We need 3,000 sprung plungers a year that lift a centrifuge's unlocked lid by 10 mm and hold the lock pin off its hook until the lid comes down. Seen from the front, from the middle of its floor, the guide pocket is 13.8 mm wide and 10.1 mm deep, with a stop over its front edge 46.2 mm up; the lid's striker lands 0 to 2.8 mm right and rests 30 mm up, where its slanted edge runs from the centre to a hook tip 6.05 mm left and 38 mm up; and the 5 mm lock pin, centred 42 mm up, is pushed right by up to 4 N and must cross once the lid is down. A spring 6.1 mm across stands on the floor and gives 11 N at 28 mm and 6 N at 38 mm, in rooms of 10 to 40 °C.

Two jobs share one slider: a shoulder lifts the striker and a nose holds the pin. Acetal slides dry on the pocket and the steel pin, and injection moulding forms both features and the spring's bore at once. The foot is 13.3 × 9.5 mm, with 0.55 degrees of draft.

The shoulder is 30 mm up, where the striker rests, and the nose 6.25 mm higher. Raised by 10 mm, it meets the stop and holds the pin's edge 6.3 mm left, just clear of the hook tip at 6.05 mm. Pocket play can use up that 0.3 mm: to be tested. With the lid down, the nose's top lies 3.2 mm under the pin, which can cross. The nose's right side slopes about 0.8 mm clear of the striker's slanted edge.

The spring's bore, 28 mm deep and 7 mm wide at its mouth, leaves 2 mm under the shoulder and about 1.25 mm at front and back.

The model, in CadQuery:

```python
"""Ejector. It lifts the freed lid. Its nose rises behind the hook and holds the latch open until the striker is home again."""

import cadquery as cq

EJECTOR_SIZE = (13.3, 9.5)
EJECTOR_H = 30
NOSE_H = 6.25
EJECTOR_BORE, EJECTOR_ROOM = 7, EJECTOR_H - 2

left, top = -EJECTOR_SIZE[0] / 2, EJECTOR_H + NOSE_H

body = (
    cq.Workplane("XY")
    .placeSketch(cq.Sketch().rect(*EJECTOR_SIZE).vertices().fillet(0.8))
    .extrude(top, taper=0.55)
)
nose_cut = (
    cq.Workplane("XZ")
    .polyline([(left + 1.1, top), (left + 5.4, EJECTOR_H), (-left, EJECTOR_H), (-left, top)])
    .close()
    .extrude(EJECTOR_SIZE[1], both=True)
)
bore = cq.Solid.makeCone(EJECTOR_BORE / 2, EJECTOR_BORE / 2 - 0.25, EJECTOR_ROOM)

ejector = body.cut(nose_cut).cut(bore)

result = ejector
```
